On a tracked yard machine the slack upper run of each rubber track can wander outward between its drums. This part stops it, at two places per track: 4,000 a year.

Heights are from the ground, in mm.

- It is fixed to the inner face of an upright steel plate, whose top edge is at 117, by two M4 screws at heights 102 and 111, one above the other.
- The track's edge runs 4.5 from that face, between heights 120 and 136, in both directions: drive teeth up to 123.5, then the band and its tread. Its tread blocks stand 9 proud, with open gaps between them.
- A cover on the plate's outer side reaches up to 120; nothing may stand out past the plate's inner face below that.
- Allow 50 N outward at height 130.
- Mud, water and constant rubbing.

Rubbing would soon wear off a coating, so the tab is bare 301 spring stainless, 2 mm thick, laser cut and bent. At that thickness 2.5 mm remains between tab and track, so they touch only when the track wanders.

The foot is 14 mm wide and starts at height 97. From 122 up to 143 the tab widens to about 29 mm, and both edges bend 30° away from the track. Blocks arriving from either direction then meet a slope and not an edge that could catch in their gaps. The drive teeth reach 2 mm below the slopes and pass the foot's straight edges, but these lie where the slopes end, so the track is by then pushed level with them. The bends begin 2 mm above the cover, and the top stands 7 mm above the tread.

The plate backs the foot up to 117. A push of 50 N at 130 bends the 14 mm strip there with 50 × 13 / 9.33 = 70 MPa, well within what hard 301 takes without a set.

The model, in OpenSCAD:

```openscad
// Guide tab. Keeps the belt from walking off; both edges flare away from it.
//
// y is up, from the foot's lower end at height 97; z = 0 is the face towards the track.

$fn = 96;
eps = 0.01;

tab_top_z = 143;
tab_foot_z = 97;
tab_flare_z = 122;
tab_t = 2;
tab_foot_w = 14;
tab_flat = 14;
tab_flare = 3;
tab_angle = 30;
tab_bend_r = 8;
tab_screw_zs = [102, 111];
CLEARANCE = [[3, 3.4], [4, 4.5], [5, 5.5], [6, 6.6], [8, 9], [10, 11]];

// One face of the bent wing, at radius r about the bend's centre: the arc, then the flare.
function wing_face(r) =
    let (
        centre = [tab_flat / 2, tab_bend_r + tab_t],
        steps = ceil($fn * tab_angle / 360),
        arc = [for (k = [0 : steps])
            let (a = tab_angle * k / steps) centre + r * [sin(a), -cos(a)]]
    )
    concat(arc, [arc[steps] + tab_flare * [cos(tab_angle), sin(tab_angle)]]);

// The section of the strip from the middle to one flared edge.
module wing() {
    inner = wing_face(tab_bend_r);
    polygon(concat(
        [[0, 0]],
        wing_face(tab_bend_r + tab_t),
        [for (k = [len(inner) - 1 : -1 : 0]) inner[k]],
        [[0, tab_t]]
    ));
}

difference() {
    union() {
        translate([0, tab_top_z - tab_foot_z, 0])
            rotate([90, 0, 0])
                linear_extrude(tab_top_z - tab_flare_z) {
                    wing();
                    mirror([1, 0]) wing();
                }
        // The foot runs on up through the flat
        translate([-tab_foot_w / 2, 0, 0])
            cube([tab_foot_w, tab_top_z - tab_foot_z, tab_t]);
    }
    for (z = tab_screw_zs)
        translate([0, z - tab_foot_z, -eps])
            cylinder(d = lookup(4, CLEARANCE), h = tab_t + 2 * eps);
}
```
